The front wheel of a light toy trails behind a vertical pivot, and you are designing that pivot pin. Heights are from the rear axle's centre. The pin passes down through a plastic socket in the chassis, z 17 to 5.3, and ends in the hub of a plastic fork, z 5.3 to 1.4, outside diameter 5.6 mm. Fork and pin turn together through 30°, and only side forces of a fraction of a newton turn them, so the pivot must never be clamped tight, however firmly pin and fork are joined. It must also keep the fork from dropping out when the toy is lifted.

The wheel touches the floor 7 mm behind the pivot and can see 32 N when a child leans on the toy. Bores will follow your diameters. It runs greased, indoors. Quantity: 100,000 a year.

The pin must be tight in the fork yet leave the socket free, whatever the press force. A shoulder does this: the pin is 3 mm in the socket and steps to 2.2 mm for the 3.9 mm long seat in the hub. Pressing ends when the shoulder lands on the fork. The 3 mm length is 12.0 mm against a socket of 11.7 mm, so 0.3 mm of float always remains under the head.

The head, 5 x 1 mm, rests on the socket when the toy is lifted. The seat is knurled to grip the hub.

Leaning gives 32 x 7 = 224 N mm at the fork. In the 2.2 mm section that is 224 / 1.045 = 214 MPa, too much for a plastic pin moulded with the fork but bearable in cold-worked low-carbon steel. A headed pin with one step is a plain job for cold heading.

CAD program (CadQuery, mm):

```python
"""Kingpin. Its tip is at z = 0 here, 1.4 mm above the rear axle's centre."""

import cadquery as cq

LEAD_IN = 0.3
FORK_TOP = 4.7
FORK_HUB_Z = 1.4
THRUST_H = 0.6
KINGPIN_D, KINGPIN_SEAT_D, KINGPIN_HEAD, KINGPIN_FLOAT, SOCKET_TOP = 3, 2.2, (5, 1), 0.3, 17  # greased; its shoulder stops on the fork and leaves the float
WELL_TOP = FORK_TOP + THRUST_H


def turned(points):
    """Revolves an outline of (radius, z) about z."""
    return cq.Workplane("XZ").polyline(points).close().revolve(360, (0, 0), (0, 1))


def shaft_outline(d, length, head, steps=()):
    """A headed pin, pointed at z = 0. At each step (z, diameter, length of its cone) it grows thicker."""
    r, point = d / 2, min(LEAD_IN, d / 8)
    outline = [(0, 0), (r - point, 0), (r, point)]
    for z, thicker, cone in steps:
        outline += [(r, z), (r := thicker / 2, z + cone)]
    rim, top = head[0] / 2, length + head[1]
    return [*outline, (r, length), (rim, length), (rim, top - point), (rim - point, top), (0, top)]


KINGPIN = shaft_outline(KINGPIN_SEAT_D, SOCKET_TOP + KINGPIN_FLOAT - FORK_HUB_Z, KINGPIN_HEAD, [(WELL_TOP - FORK_HUB_Z, KINGPIN_D, 0)])

kingpin = turned(KINGPIN)  # knurled in the fork's hub

result = kingpin
```
